When a pool robot is lifted out, the water in its tub has to run off through the floor. While it works, the same openings must stay shut.

- The tub's floor is 3 mm thick. Datum: centre of the drain, on the floor's underside.
- Six openings lie between radii 9 and 27 mm, parted by 4 mm spokes. A 5 mm hole goes through the centre.
- In use the tub is up to 10 kPa below the pressure outside. Lifted out, up to 200 mm of water stands on the drain.
- At least 10 mm is free under the floor.
- Chlorinated water.
- Fitted by hand, without tools.
- 40,000 a year.

Suction can do the closing and the water's weight the opening, so the valve needs no spring or hinge. It is a soft disc under the floor, pressed in EPDM, which stands chlorinated water.

The disc is 64 mm across and so laps 5 mm over the outer edge of the openings. It is 1.5 mm thick at the centre and 1.2 mm at the rim, thin enough to bend down all round under the water, while the spokes support it against the suction.

A 4.9 mm stem fills the 5 mm hole. Above it a 6.4 mm barb, tapering to 3.2 mm, is pushed through by hand and holds on the inside of the floor. The stem is exactly as long as the floor is thick, so the disc lies against the openings. The barb is an undercut, but rubber strips out of a plain two-part mould.

The model, in FreeCAD:

```python
"""Drain flap. Suction holds it shut; drawn on the underside of the floor."""

import FreeCAD as App
import Part
from FreeCAD import Vector

WALL = 3.0
DRAIN_D = 64


def turned(profile):
    """A (radius, height) profile revolved about the z axis."""
    points = [Vector(r, 0, z) for r, z in profile]
    face = Part.Face(Part.makePolygon(points + points[:1]))
    return face.revolve(Vector(0, 0, 0), Vector(0, 0, 1), 360)


flap = turned([(0, -1.5), (DRAIN_D / 2, -1.2), (DRAIN_D / 2, 0), (2.45, 0), (2.45, WALL), (3.2, WALL), (1.6, WALL + 4), (0, WALL + 4)])

result = flap
Part.show(result)
```
